Design the motor pulley for the belt drive of a vegetable peeler. Heights count from the motor's flange face, upward along its shaft.
- Motor: 370 W at 1,370 rpm. The shaft is 14 mm across and 30 mm long with a shoulder at 0. Its 5 mm key stands to 9 mm from the axis. The end has an M5 thread for a screw and a 20 mm washer.
- Belt: PJ section, eight ribs at 2.34 mm pitch, grooves 2.1 mm deep, centred at 19 mm.
- The driven pulley is 124 mm across, 82 mm away. It must turn at 300 to 350 rpm.
- In a jam the pulley passes about 5 N m.
- Dry, warm, 20 starts in a morning.
- Yearly quantity 2,000.

Two limits meet in the diameter. For 300 to 350 rpm, 28 mm gives 1,370 x 30.4 / 126.4 = 329 rpm on the belt's pitch line. At 24 mm the speed would fall to 286 rpm, and the grooves would leave under 0.3 mm over the keyway's corners. At 28 mm about 2.3 mm remains there.

The piece is small and plain, so it is turned from aluminium 6061-T6 bar. Facing, grooves and bore come from one chucking, so the belt runs true at motor speed. The keyway is broached, which needs a bore right through.

The length is 31 mm, 1 mm more than the shaft. The end washer therefore presses the pulley against the motor's shoulder and does not bottom on the shaft. Eight grooves centred at 19 mm take up 18.4 mm of that length and leave plain metal at both ends.

The model, in FreeCAD:

```python
"""Small pulley."""

from math import radians, tan

import FreeCAD as App
import Part
from FreeCAD import Vector

SMALL_D = 28
BELT_Z = -60
BELT_RIBS, BELT_PITCH, VEE_DEPTH, VEE_ROOT, VEE_HALF = 8, 2.34, 2.1, 0.5, 20
SMALL_L = 31
MOTOR_Z = -79
MOTOR_SHAFT = 14
MOTOR_KEY = 5
MOTOR_KEY_TOP = 9


def turned(*outline):
    """A solid of revolution from (radius, height) corners."""
    points = [Vector(x, 0, z) for x, z in outline]
    face = Part.Face(Part.makePolygon(points + points[:1]))
    return face.revolve(Vector(0, 0, 0), Vector(0, 0, 1), 360)


VEES = [(k - (BELT_RIBS - 1) / 2) * BELT_PITCH for k in range(BELT_RIBS)]
VEE_MOUTH = VEE_ROOT / 2 + VEE_DEPTH * tan(radians(VEE_HALF))


def vees(r, z, depth=VEE_DEPTH):
    """The zigzag of the belt's ribs about height z, rising."""
    root = VEE_MOUTH - depth * tan(radians(VEE_HALF))
    return [p for v in VEES for p in ((r, z + v - VEE_MOUTH), (r - depth, z + v - root), (r - depth, z + v + root), (r, z + v + VEE_MOUTH))]


r, bore = SMALL_D / 2, MOTOR_SHAFT / 2
pulley = turned((bore, 0), (r, 0), *vees(r, BELT_Z - MOTOR_Z), (r, SMALL_L), (bore, SMALL_L))
keyway = Part.makeBox(MOTOR_KEY_TOP + 0.3, MOTOR_KEY, 3 * SMALL_L, Vector(0, -MOTOR_KEY / 2, -3 * SMALL_L / 2))

result = pulley.cut(keyway)
Part.show(result)
```
